The body of a 130 mm frame servo motor, and its main way to shed heat; there is no fan. Distances run from its rear face, angles from the horizontal.

- Steel stator, 120.22 ±0.055 across, from 30 to 144 mm; coil ends 117.6 across. It must not slip under 30 N m, reversing, at 110 °C.
- Sealed end shields at 0 and 165 mm: spigots 120.94 across, 5.5 long; four M5 screws on a 137 circle from 31°; a 3 mm pin at radius 64, 36°.
- Four M8 mounting screws with 15 mm washers lie outside it, on a 145 circle at 45°.
- On top, 64.5 above the axis, a connector base 40.5 square, centred at 22.5 mm, needing bare metal. Two M4 screws 12.25 to either side; 3 mm pins at 32.5 mm, 11 toward the 0° side, and at 12.5 mm, 11 the other way; M4 earth screw at 24.5; 8 mm lead hole at 14; stator pin, 3 mm, at 35.
- Room: 130 square.
- 12,000 a year.

The outside is the same along the whole length, so I extrude it in 6063-T6. The cooling grooves then cost nothing beyond the die.

The stator's bore is 120 H7, shrunk on with 0.22 mm. The loosest fit, 0.13, loses 11e-6 x 120 x 90 = 0.12 at 110 °C. What is left still holds about 150 N m, through a wall of 4 mm at the least. The bore stops at 144 mm, where the 118.4 mm tube as extruded leaves a shoulder for the stator and still clears the coil ends.

The grooves end on a 128 mm circle, or at three times their width, so they deepen from 1.1 mm at mid-side to 9.6 near the corners. Over the M5 threads they stay 1.3 deep, which leaves 2.5 mm of metal. The corners are cut back to channels that clear the M8 washers by 0.3 mm.

The top keeps a plain strip. Where the connector base and the earth screw sit, it is milled 0.5 mm deep and left unpainted.

The part in build123d (millimetres):

```python
"""Housing. z = 0 is the rear face, and y points up. The stator drops into the hot tube from there, onto the shoulder that the bore leaves.

Sizes named _X count from the motor's mounting face, which lies at z = 179. The pedestal is the connector base.
"""

import functools
import math
from build123d import *

FRAME = 130
FLANGE_T = 14
HOUSING_L = 165
HOUSING_X = -FLANGE_T - HOUSING_L  # the housing's rear face
FLAT, CHANNEL = 42, 49.5  # half a side's width; where a corner channel's wall meets its floor
PIN_D = 3
PIN_L = 8
GROOVES = ((3.5, 5.5), (7.2, 9.8), (11.7, 14.4), (16.2, 19), (20.9, 23.8), (25.8, 28.8), (30.8, 33.8), (36, 39.2))
STRIP = 20  # half the plain strip on top; the same underneath
ROOT_R, SHALLOW = 64, 1.3  # the grooves end on this circle, but stay shallow over a screw
FLUTES, FLUTE_FIRST, FLUTE_PITCH, FLUTE_W, FLUTE_DEEP = 4, 51.3, 3.6, 2, 0.9  # in the channels' walls
TIP_BREAK, ROOT_BREAK, CHANNEL_R = 0.2, 0.4, 0.8
TUBE_BORE, STATOR_D = 118.4, 120  # as extruded, and bored for the stator
REGISTER_D = 121
REGISTER_L = 5.5
END_PLAY = 0.5
SHIELD_CIRCLE, SHIELD_ANGLE = 137, 31
SHIELD_PIN_R, SHIELD_PIN_ANGLE = 64, 36
SHIELD_THREAD_L, SHIELD_DRILL_L = 12, 15
SEAT_L, SEAT_W, SEAT_R, SEAT_DEEP = 41.5, 44.5, 3.5, 0.5  # milled for the pedestal and the earth lug, and left bare
LEAD_HOLE_D, LEAD_HOLE_X, EARTH_X = 8, -165, -154.5  # inside the pedestal's gasket and behind the stack
STATOR_PIN_X = -144  # under the pedestal, 5 mm in from the stator's rear face
SHEET, SHEETS = 0.5, 228  # of stator and rotor alike; a stack is counted to its length, within half a sheet
STACK_L = SHEET * SHEETS
STACK_X = -149  # the stack's rear face
STATOR_STOP = STACK_X + STACK_L - HOUSING_X  # the shoulder in the housing
POWER_X = -156.5
PEDESTAL_HOLES = 24.5
PEDESTAL_PINS = ((10, 11), (-10, -11))


def slope(degrees):
    return math.tan(math.radians(degrees))


def polar(radius, degrees):
    return radius * math.cos(math.radians(degrees)), radius * math.sin(math.radians(degrees))


def circle_of(diameter, count, first=0):
    return [polar(diameter / 2, first + 360 * k / count) for k in range(count)]


SHIELD_SCREWS = circle_of(SHIELD_CIRCLE, 4, SHIELD_ANGLE)
PEDESTAL_SCREWS = circle_of(PEDESTAL_HOLES, 2, 90)
SHIELD_PIN = polar(SHIELD_PIN_R, SHIELD_PIN_ANGLE)
TOP_THREADS = [(EARTH_X, 0), *[(POWER_X + x, y) for x, y in PEDESTAL_SCREWS]]
TOP_PINS = [(POWER_X + x, y) for x, y in PEDESTAL_PINS]


def quarter_turns(x, y, count):
    return quarter_turns(-y, x, count - 1) if count else (x, y)


def rounded_corner(before, corner, after):
    """Where the outline enters, passes and leaves a corner (x, y, radius); a sharp corner (x, y) is one point."""
    point = Vector(corner[:2])
    if len(corner) == 2:
        return [point]
    back, ahead = (Vector(before[:2]) - point).normalized(), (Vector(after[:2]) - point).normalized()
    half = math.radians(back.get_angle(ahead)) / 2
    tangent, bulge = corner[2] / math.tan(half), corner[2] / math.sin(half) - corner[2]
    return [point + back * tangent, point + (back + ahead).normalized() * bulge, point + ahead * tangent]


def outline(points):
    """A face through (x, y) corners; a third number is the radius of that corner."""
    corners = [rounded_corner(points[k - 1], p, points[(k + 1) % len(points)]) for k, p in enumerate(points)]
    edges = []
    for last, corner in zip(corners[-1:] + corners, corners):
        edges.append(Edge.make_line(last[-1], corner[0]))
        if len(corner) == 3:
            edges.append(Edge.make_three_point_arc(*corner))
    face = Face(Wire(edges))
    return face if face.normal_at().Z > 0 else -face


def turned(points):
    """A half section through (radius, z) corners, to be revolved about z."""
    return Plane.XZ * outline(points)


def drilled(d, depth, thread=None, thread_l=0):
    """The half section of a blind hole from z = 0 down, with the drill's point and a thread at its major diameter."""
    top = [(thread / 2, 0), (thread / 2, -thread_l), (d / 2, -thread_l)] if thread else [(d / 2, 0)]
    return turned([(0, 0), *top, (d / 2, -depth), (0, -depth - d / 2 / slope(70))])


@functools.cache
def tapped_hole(thread, pitch, thread_l, depth):
    with BuildPart() as hole:
        revolve(drilled(thread - pitch, depth, thread, thread_l), Axis.Z)
    return hole.part


@functools.cache
def blind_hole(d, depth):
    with BuildPart() as hole:
        revolve(drilled(d, depth), Axis.Z)
    return hole.part


def register_bore(d, length, z, way, run_in=0):
    """Corners of the bore that takes an end shield's spigot, from its mouth at z; run_in carries the lead-in on beyond the mouth."""
    return [(d / 2 + 0.4 * (1 + run_in), z - way * run_in), (d / 2, z + way), (d / 2, z + way * (length + END_PLAY))]


def groove(near, far, deep):
    """Corners of a cooling groove, as (out, along). The die's small radii are drawn as breaks"""
    face, floor = FRAME / 2, FRAME / 2 - deep
    return [(face, near - TIP_BREAK), (face - TIP_BREAK, near), (floor + ROOT_BREAK, near), (floor, near + ROOT_BREAK),
            (floor, far - ROOT_BREAK), (floor + ROOT_BREAK, far), (face - TIP_BREAK, far), (face, far + TIP_BREAK)]


def flute(middle):
    top, bottom = FLUTE_W / 2 + TIP_BREAK, FLUTE_W / 2 - ROOT_BREAK
    return [(middle + top, FLAT), (middle + bottom, FLAT - FLUTE_DEEP), (middle - bottom, FLAT - FLUTE_DEEP), (middle - top, FLAT)]


def housing_corners(side, hand):
    """From the middle of one side into the channel that leaves room for a mounting bolt."""
    corners = []
    for near, far in GROOVES:
        if side % 2 and near < STRIP:
            continue
        over_screw = abs(hand * (near + far) / 2 - SHIELD_SCREWS[0][1]) < 5
        corners += groove(near, far, SHALLOW if over_screw else min(FRAME / 2 - math.sqrt(ROOT_R**2 - near**2), 3 * (far - near)))
    corners.append((FRAME / 2, FLAT, CHANNEL_R))
    for k in reversed(range(FLUTES)):
        corners += flute(FLUTE_FIRST + k * FLUTE_PITCH)
    corners.append((CHANNEL, FLAT, CHANNEL_R))
    return [(*quarter_turns(out, hand * along, side), *radius) for out, along, *radius in corners[::hand]]


def housing_section():
    """The extrusion: a tube with cooling grooves."""
    with BuildSketch() as section:
        add(outline([corner for side in range(4) for hand in (-1, 1) for corner in housing_corners(side, hand)]))
        Circle(TUBE_BORE / 2, mode=Mode.SUBTRACT)
    return section.sketch


rear, front = register_bore(REGISTER_D, REGISTER_L, 0, 1), register_bore(REGISTER_D, REGISTER_L, HOUSING_L, -1)
with BuildPart() as housing:
    extrude(housing_section(), HOUSING_L)
    revolve(turned([(0, 0), *rear, (STATOR_D / 2, rear[-1][1] + 1), (STATOR_D / 2, STATOR_STOP), (0, STATOR_STOP)]), Axis.Z,
            mode=Mode.SUBTRACT)
    revolve(turned([(0, HOUSING_L), *front, (0, front[-1][1])]), Axis.Z, mode=Mode.SUBTRACT)
    with Locations([Pos(x, y, HOUSING_L) for x, y in SHIELD_SCREWS] + [Pos(x, y, 0) * Rot(180, 0, 0) for x, y in SHIELD_SCREWS]):
        add(tapped_hole(5, 0.8, SHIELD_THREAD_L, SHIELD_DRILL_L), mode=Mode.SUBTRACT)
    with Locations(Pos(*SHIELD_PIN, HOUSING_L), Pos(*SHIELD_PIN, 0) * Rot(180, 0, 0)):
        add(blind_hole(PIN_D, PIN_L / 2), mode=Mode.SUBTRACT)
    # The pedestal's seat, with holes for the leads, the earth screw, the stator's pin, and the pedestal's screws and pins
    seat = Plane((0, FRAME / 2 - SEAT_DEEP, -HOUSING_X), x_dir=(0, 0, 1), z_dir=(0, 1, 0))
    with BuildSketch(seat):
        with Locations((POWER_X, 0)):
            RectangleRounded(SEAT_L, SEAT_W, SEAT_R)
    extrude(amount=SEAT_DEEP, mode=Mode.SUBTRACT)
    with BuildSketch(seat):
        with Locations((LEAD_HOLE_X, 0)):
            Circle(LEAD_HOLE_D / 2)
        with Locations(TOP_THREADS):
            Circle(2)
        with Locations((STATOR_PIN_X, 0)):
            Circle(PIN_D / 2)
    extrude(amount=-10, mode=Mode.SUBTRACT)
    with Locations([seat.location * Pos(*spot) for spot in TOP_PINS]):
        add(blind_hole(PIN_D, PIN_L / 2), mode=Mode.SUBTRACT)

result = housing.part
```
